- Presses a polystyrene microplate into the front left corner of its nest, and lets go when the carrier is fully out.
- Datum: the seated plate's right and rear sides; its corner has radius 3. Sizes in mm.
- The carrier has a channel 6 wide and 5 deep, running fore and aft and centred 0.3 left of the plate's right side. A cover closes it.
- A pocket, 34.5 to 50 behind the plate, opens from the channel through the carrier's right side, 9.7 right of the plate.
- A spring of diameter 4.4 in the channel pushes forward, from a seat 60.5 behind. It is 16 long with a plate in place. Its force is at most about 5 N, to be tested.
- With the carrier fully out, a fixed wall stands 40.5 behind the plate's rear side, from 11.7 to the right outward. It must draw the part back 4.
- Room: 23 to the right of the plate.
- Shaken at 2 m/s² with 250 g; 60 °C; 70% ethanol. 800 a year.

One spring has to seat the plate in two directions. The tip is cut at 45° across the plate's rounded corner, so a forward push also drives the plate sideways. Shaking pulls with only 0.25 × 2 = 0.5 N, but friction asks for more. At a coefficient of 0.3 the plate drags with 0.3 × 0.25 × 9.81 = 0.74 N, and friction at the tip, in the channel and at the nest's front wall leaves (0.7 − 0.3 × 1.3) / (1.3 + 0.3 × 0.7) = 0.205 of the spring's force to push it sideways. That takes 0.74 / 0.205 = 3.6 N with the plate in place, so a very light spring won't do; the test must show that a full plate reaches both walls.

Acetal slides dry in the metal channel, doesn't scratch polystyrene and withstands ethanol. The arm is 5.6 wide and 4.8 mm thick, with 0.2 mm of play on each side and under the cover.

For release, a lug reaches 8 mm past the carrier's side. Its front face lies 36.5 mm behind the plate, so the wall at 40.5 holds it back by the 4 mm asked for. The lug is 8 mm long. At its root, 5 N at the very tip gives 5 × 15.2 / (4.8 × 8² / 6) = 1.5 MPa.

The outline is flat and the same through its thickness, so it is milled from sheet; a mould would hardly pay at 800 a year. The inside corner has radius 2.1, which suits a 4 mm cutter.

The model, in build123d:

```python
"""Pusher. Origin: middle of the nest, on the channel's floor; X to the right, Y to the rear, Z up.
The seated plate's right side is at X 42.33, and its rear side at Y 63.51."""

import math
from build123d import *

FORE = -230
FILTER_Y = -105
MONO_Y = -55
PARK_Y = (FILTER_Y + MONO_Y) / 2  # middle of the nest in the reader's own frame, with the carrier inside; only LUG_Y needs it
Y_OUT = 254
CARRIER_T = 7
CARRIER_W = 104
PLATE_W = 85.48
PLATE_L = 127.76
PLATE_R = 3
NEST_W = 86.3
NEST_L = 128.5
NEST_Z = 2
PUSHER_X, PUSHER_W, LUG_W = 42, 5.6, 8
PUSHER_BACK = 4
LUG_Y = FORE - (PARK_Y - Y_OUT) - PUSHER_BACK  # the front wall holds the lug back at the end of the way out
SEATED = ((PLATE_W - NEST_W) / 2, (PLATE_L - NEST_L) / 2)  # the microplate against the left and front walls
BEVEL = sum(SEATED) + (PLATE_W + PLATE_L) / 2 - PLATE_R * (2 - math.sqrt(2))  # x + y where the pusher meets its corner

x0, x1, tip = PUSHER_X - PUSHER_W / 2, PUSHER_X + PUSHER_W / 2, CARRIER_W / 2 + 8
with BuildPart() as pusher:
    with BuildSketch() as outline:
        Polygon((x0, BEVEL - x0), (x1 - 1, BEVEL - x1 + 1), (x1, BEVEL - x1 + 1), (x1, LUG_Y), (tip, LUG_Y), (tip, LUG_Y + LUG_W), (x0, LUG_Y + LUG_W), align=None)
        fillet(outline.vertices().filter_by(lambda v: abs(v.X - x1) + abs(v.Y - LUG_Y) < 0.1), 2.1)
    extrude(amount=CARRIER_T - NEST_Z - 0.2)

result = pusher.part
```
